A servo motor sits beside a frame of two horizontal beams, and its bracket needs a base across their backs. Measure sideways from the motor's mounting plane toward the frame's middle, and up and down from the motor's axis. The beams are 45 mm slotted profile for M8 nuts, with slot lines at 152.5 mm above and below and flush rear faces. The bracket comes through between them and ends in that same plane. The motor's axis lies 91 mm in front of it. Its face plate is 12 mm thick, from 0 to 12 mm, with M5 threads in its edge at 6 mm sideways and 25 mm up and down. Two gussets stand at 54 mm up and down, with M5 threads at 38 and 78 mm. The motor weighs 4.3 kg, with its centre about 80 mm out, and reacts with 7.2 N m at most. Screw thrust goes elsewhere. Five a year, damp air.

The loads are small. Motor torque over beams 305 mm apart is 24 N. The motor's weight, 42 N, hangs 138 mm to the side of the middle of the M8 screws, which makes 5.8 N m in the plate's plane. It also hangs 91 mm in front of the plate, which makes 3.8 N m and adds 13 N at the beams. What counts is that the plate is flat, so that the bracket stands square and the motor lines up with its screw.

I mill it from 6061 tooling plate, which comes flat, and break the edges on both sides before anodising. It is 350 mm high, to the outer edges of both beams, and 123 mm wide. Two M8 screws per beam, 70 mm apart, keep it from turning.

At 10 mm thickness an M8 × 20 reaches through the slot nut, and an M5 × 20 leaves 10 mm of thread in the bracket. The M5 holes are 5.5 mm, so the bracket can be squared up before tightening. Four 38 mm windows stand in a row from top to bottom.

The model, in FreeCAD:

```python
"""Back plate. x = 0 is the motor's mounting plane, and the frame's middle lies toward -x; y is up from the motor's axis, and the face at z = 10 lies on the beams.
MOTOR_X, BACK_X and the like are measured from the frame's middle."""

import FreeCAD as App
import Part
from FreeCAD import Vector

CLEAR = {3: 3.4, 4: 4.5, 5: 5.5, 6: 6.6, 8: 9, 10: 11}
PROFILE = 45
HALF = PROFILE / 2
UPRIGHT_L = 260
BEAM_Z = UPRIGHT_L / 2 + HALF
MOTOR_X = 783
MOTOR_PLATE_T = 12
BACK_X, BACK_T, BACK_WINDOW_D = 660, 10, 38
BACK_WINDOWS = [(731 - MOTOR_X, z) for z in (-103, -33, 33, 103)]
BACK_BOLTS = [(x - MOTOR_X, z) for x in (690, 760) for z in (-BEAM_Z, BEAM_Z)]
GUSSET_Z = 54
GUSSET_BACK = (26, 66)
MOTOR_PLATE_EDGE = (-25, 25)


def drill(shape, points, d, depth):
    return shape.cut([Part.makeCylinder(d / 2, depth, Vector(x, y, 0)) for x, y in points])


def rounded(length, width, height, radius, corner):
    box = Part.makeBox(length, width, height, corner)
    upright = [e for e in box.Edges if abs(e.BoundBox.Center.z - corner.z - height / 2) < 1e-3]
    return box.makeFillet(radius, upright)


gussets = [(-MOTOR_PLATE_T - x, z) for x in GUSSET_BACK for z in (-GUSSET_Z, GUSSET_Z)]
part = rounded(MOTOR_X - BACK_X, 2 * (BEAM_Z + HALF), BACK_T, 3, Vector(BACK_X - MOTOR_X, -BEAM_Z - HALF, 0))
part = drill(part, BACK_WINDOWS, BACK_WINDOW_D, BACK_T)
part = drill(part, BACK_BOLTS, CLEAR[8], BACK_T)
part = drill(part, gussets + [(-MOTOR_PLATE_T / 2, z) for z in MOTOR_PLATE_EDGE], CLEAR[5], BACK_T)

result = part
Part.show(result)
```
